- Ties the left and right sides of a scissor lift together at the rear knee, so that both rise alike.
- Datum: middle of the lift; everything is the same on both sides.
- Outer arms: 8 mm plate with a 10 mm hole, inner face at 170 mm. They are fixed to this part.
- Inner arms: their 12 mm dry bushes span 160.5 to 169.5 mm and turn on this part. They need some end play.
- With the lift down, the part rests on two buffers at 143 mm, whose tops are 8 mm below the axis.
- Load: 1.38 kN across the axis at each bush.
- Arms go on from the ends, with a 17 mm washer outside.
- 1,500 a year.

Each end steps down twice, which suits turning from tempered 42CrMo4 bar. The 16 mm bar stays as bought between the ends, and its underside meets the buffers.

A 12 mm journal starts at 160.1 mm and ends at 170 mm. With the 9 mm bush on it, 0.9 mm of end play is left. A 10 mm stub then enters the outer arm. It is 7 mm long in 8 mm plate, so the washer clamps the arm against the shoulder, not against the stub's end.

An M6 thread, 15 mm deep, in each end takes the screw.

The stub's root is the weakest section. Taking 1.38 kN at 5 mm as the worst case gives 6.9 N m, and the threaded stub's 84 mm³ turns that into 82 MPa, far below what tempered steel bears.

The part in build123d (millimetres):

```python
"""Long shaft."""

import functools
import math
from build123d import *

def tan(angle):
    return math.tan(math.radians(angle))


ARM_T = 8
ARM_GAP = 1.5
OUTER_Y = 170
JOURNAL_D = 12
SEAT_D = 10
SHAFT_D = 16
RUN = 0.03
END_PLAY = 0.4
LONG_STUB_L = 7
STUB_THREAD = 15
PITCH = {3: 0.5, 4: 0.7, 5: 0.8, 6: 1, 8: 1.25, 10: 1.5, 12: 1.75}
Z = Vector(0, 0, 1)


def seat(at, axis, across=None):
    """A place whose own z points along axis."""
    return Plane(origin=at, x_dir=across, z_dir=axis).location


def broken(points):
    """A closed outline in which a point's third number is a chamfer."""
    out = []
    for before, point, after in zip([points[-1], *points], points, [*points[1:], points[0]]):
        if len(point) == 2:
            out.append(point)
            continue
        for other in (before, after):
            share = point[2] / math.dist(point[:2], other[:2])
            out.append((point[0] + share * (other[0] - point[0]), point[1] + share * (other[1] - point[1])))
    return out


def outline(points, plane=Plane.XY):
    """A polygon in which a point's third number is a corner radius."""
    with BuildSketch(plane) as sketch:
        with BuildLine():
            Polyline([p[:2] for p in points], close=True)
        make_face()
        for point in points:
            if len(point) == 3:
                fillet(sketch.vertices().sort_by_distance((*point[:2], 0))[0], point[2])
    return sketch.sketch


def turned(section):
    """A body of revolution about z, from its half section (r, z, chamfer)."""
    with BuildPart() as body:
        revolve(outline(broken(section), Plane.XZ), Axis.Z)
    return body.part


def drill_depth(d, depth):
    return depth + 2.5 * PITCH[d]


@functools.cache
def tapped(d, depth):
    """A blind tapped hole from z = 0 down, with the rest of its core hole."""
    core, low = (d - PITCH[d]) / 2, drill_depth(d, depth)
    return turned([(0, 0), (d / 2, 0), (d / 2, -depth), (core, -depth), (core, -low), (0, -low - core * tan(31))])


def both_ends(end):
    return [(p[0], -p[1], *p[2:]) for p in end[::-1]] + end


def cross_shaft_section(seat_y, stub):
    """A screw draws an arm onto each end, at seat_y; the next arm inward runs on the journal behind it."""
    shoulder = seat_y - ARM_GAP - ARM_T - END_PLAY
    return both_ends([(SHAFT_D / 2, shoulder, 0.5), ((JOURNAL_D - RUN) / 2, shoulder), ((JOURNAL_D - RUN) / 2, seat_y, 0.1), ((SEAT_D - RUN) / 2, seat_y), ((SEAT_D - RUN) / 2, seat_y + stub, 0.3), (0, seat_y + stub)])


STUB_MOUTH = 8
LONG_SHAFT_SECTION = cross_shaft_section(OUTER_Y, LONG_STUB_L)
section = LONG_SHAFT_SECTION

end = section[-1][1]
with BuildPart() as shaft:
    add(turned(section))
    with Locations((0, 0, end), seat((0, 0, -end), -Z)):
        add(tapped(6, STUB_THREAD), mode=Mode.SUBTRACT)
        CounterSinkHole(2.5, STUB_MOUTH / 2, 2, 90)

result = shaft.part
```
